Ten metres of armoured laser fibre are stored as a flat coil on a cabinet's roof. Four identical holders, a quarter turn apart, keep it there.

Radii are from the coil's centre:

- the fibre is 19 mm thick and must not be bent under a radius of 200 mm;
- it lies in three layers of two turns, with centre lines between 207 and 245 mm, up to 70 mm above the roof;
- M5 threads in the roof at radii 202 and 248 mm;
- the coil is laid in and taken out by hand, from above, and must not spring out;
- a snagged fibre may drag the top of a holder sideways with 50 N;
- nothing sharp may touch the fibre.

The holders stand in the open workshop. 1200 a year.

A strip bent into a C with its mouth upward holds the coil on three sides. I bend it from S355 flat bar, 25.4 × 5 mm, drill it and powder coat it. Bar needs no cutting to width, and every bend has a 7 mm inside radius. But the bends alone don't keep sharp corners from the fibre: the cut ends of the tips and the bar's long edges come square, with no radius at all, and the fibre and the hands pass them at the mouth. So before I coat it, I round all edges of tips, posts and foot to 1.5 mm.

The posts' inner faces lie at radii of 175 and 275 mm, about 20 mm clear of the coil on either side. They rise to 105 mm, and their tips turn inward. The mouth between the tips is 70 mm, wide enough to lay in a 19 mm fibre by hand and narrow enough to catch a loop that springs.

Two 5.5 mm holes in the foot meet the roof's threads. The screw heads end 10 mm above the roof, just under the lowest layer.

A drag of 50 N at the top, 105 mm up, gives at most 5.25 N m at the foot. Beside a screw hole 19.9 mm of width remain, and the rounded edges take 3.7 mm³ from the section modulus: 5250 / (19.9 × 5² / 6 − 3.7) = 66 MPa.

CAD program (CadQuery, mm):

```python
"""Fibre cradle."""

import cadquery as cq

CLEAR = {3: 3.4, 4: 4.5, 5: 5.5, 6: 6.6, 8: 9, 10: 11, 12: 13.5, 16: 18}
CRADLE_RADII = (170, 280)
CRADLE_HIGH = 105
CRADLE_WIDE, CRADLE_THICK, CRADLE_RADIUS, CRADLE_TIP = 25.4, 5, 7, 8  # flat bar
CRADLE_EDGE = 1.5  # radius on the bar's long edges and on the tips' cut ends, which fibre and hands pass

CRADLE_HOLES = (CRADLE_RADII[0] + 32, CRADLE_RADII[1] - 32)
CRADLE_BEND = CRADLE_THICK + CRADLE_RADIUS
CRADLE_SPAN = (CRADLE_RADII[0] + CRADLE_BEND, CRADLE_RADII[1] - CRADLE_BEND)
CRADLE_MOUTH = (CRADLE_SPAN[0] + CRADLE_TIP, CRADLE_SPAN[1] - CRADLE_TIP)  # between the tips' cut ends


def make_fibre_cradle():
    long = CRADLE_RADII[1] - CRADLE_RADII[0]
    centre = (sum(CRADLE_RADII) / 2, 0, CRADLE_HIGH / 2)
    inside = (
        cq.Workplane("XY", origin=centre)
        .box(long - 2 * CRADLE_THICK, 2 * CRADLE_WIDE, CRADLE_HIGH - 2 * CRADLE_THICK)
        .edges("|Y")
        .fillet(CRADLE_RADIUS)
    )
    mouth = cq.Workplane("XY", origin=(centre[0], 0, CRADLE_HIGH)).box(
        CRADLE_MOUTH[1] - CRADLE_MOUTH[0], 2 * CRADLE_WIDE, 4 * CRADLE_THICK
    )
    bar = (
        cq.Workplane("XY", origin=centre)
        .box(long, CRADLE_WIDE, CRADLE_HIGH)
        .edges("|Y")
        .fillet(CRADLE_BEND)
        .cut(inside)
        .cut(mouth)
    )

    # the long edges and the cut ends
    bar = (
        bar.edges()
        .filter(
            lambda e: abs(abs(e.Center().y) - CRADLE_WIDE / 2) < 1e-4
            or min(abs(e.Center().x - x) for x in CRADLE_MOUTH) < 1e-4
        )
        .fillet(CRADLE_EDGE)
    )

    # screw holes
    holes = (
        cq.Workplane("XY", origin=(0, 0, -1))
        .pushPoints([(x, 0) for x in CRADLE_HOLES])
        .circle(CLEAR[5] / 2)
        .extrude(CRADLE_THICK + 2)
    )
    return bar.cut(holes)


result = make_fibre_cradle()
```
